Seven loose rollers, 14.48 mm in diameter and 44.66 mm long, form the fixed teeth of a hydraulic motor's gear set. Your part holds them on a 59 mm circle, one straight above the axis, free to spin. A six-lobed star orbits among them and sweeps out to a radius of 28.0 mm. A roller must not fall inward when the star leaves it.

Flat plates close both ends; rollers and star need 0.04 mm of end play in all. The plates carry O-rings that bear on your faces between 76 and 81.2 mm diameter. Four 3/8 in tie bolts pass through on a 93 mm circle, at 45° to the vertical. A 3 mm drain drilling runs through 35.5 mm below the axis. The plates are 94 mm across their slightly bowed sides. On the left, seen from the shaft end, each has a notch of 1 mm radius, 20.5 mm above the axis; yours must line up with both.

Oil reaches 300 bar in the chambers. The outside is exposed to weather. We need 3,000 a year.

The rollers decide the cavity. A 59 mm bore runs through their centres and clears the star by 1.5 mm. Seven 14.5 mm pockets on the same circle then wrap each roller by 194°. Their mouths are 14.39 mm wide, 0.09 less than a roller, so rollers go in endwise and stay there. The 0.02 mm of play lets them spin on an oil film.

The ring is 44.7 mm wide, which gives the 0.04 mm of end play. Both faces are ground, because they set that play and seat the O-rings.

Even with the whole cavity at 300 bar, the wall pulls with 30 MPa × 36.75 mm = 1,100 N per mm of width. The thinnest section, through a bolt hole, has about 9 mm of iron, so it sees about 122 MPa before bending. GJS-600 carries that.

Sand casting gives the outline. The through bore and pockets are milled, and the pockets ground. A small notch marks its position.

The model, in CadQuery:

```python
"""Gear ring. Z runs along the axis toward the shaft end, Y points up, and z = 0 is the face on the shaft side."""

from math import cos, radians, sin
import cadquery as cq

BARREL, BARREL_ARC, BARREL_CORNER = 94, 125, 13
GEAR_W = 44.7
TIE_PCD, TIE_HOLE = 93, 10
DRAIN_D, DRAIN_R = 3, 35.5  # case drain drilling
NOTCH_Y, NOTCH_R = 20.5, 1  # alignment notch along the gear ring
ROLLERS = 7
POCKET_D = 14.5
ROLLER_PCD = 59


def polar(r, angle):
    return r * cos(radians(angle)), r * sin(radians(angle))


def circle_of(pcd, count, start):
    return [polar(pcd / 2, start + k * 360 / count) for k in range(count)]


TIES = circle_of(TIE_PCD, 4, 45)
POCKETS = circle_of(ROLLER_PCD, ROLLERS, 90)
DRAIN = (0, -DRAIN_R)


def barrel(thickness, corner=BARREL_CORNER):
    """The stack's outline, from z = 0 down: a square with bowed sides."""
    side = BARREL / 2
    shift = BARREL_ARC - side
    c = ((2 * BARREL_ARC**2 - shift**2) ** 0.5 - shift) / 2  # where two sides meet
    return (
        cq.Workplane("XY")
        .moveTo(c, -c)
        .threePointArc((side, 0), (c, c))
        .threePointArc((0, side), (-c, c))
        .threePointArc((-side, 0), (-c, -c))
        .threePointArc((0, -side), (c, -c))
        .close()
        .extrude(-thickness)
        .edges("|Z")
        .fillet(corner)
    )


NOTCH = (BARREL_ARC - BARREL / 2 - (BARREL_ARC**2 - NOTCH_Y**2) ** 0.5, NOTCH_Y)


def stack_blank(thickness):
    """A section of the stack from z = 0 down, with its bolt holes, the drain drilling and the alignment notch."""
    return (
        barrel(thickness)
        .pushPoints(TIES)
        .circle(TIE_HOLE / 2)
        .cutBlind(-thickness)
        .pushPoints([DRAIN])
        .circle(DRAIN_D / 2)
        .cutBlind(-thickness)
        .pushPoints([NOTCH])
        .circle(NOTCH_R)
        .cutBlind(-thickness)
    )


ring = (
    stack_blank(GEAR_W)
    .pushPoints([(0, 0)])
    .circle(ROLLER_PCD / 2)
    .cutBlind(-GEAR_W)
    .pushPoints(POCKETS)
    .circle(POCKET_D / 2)
    .cutBlind(-GEAR_W)
)

result = ring
```
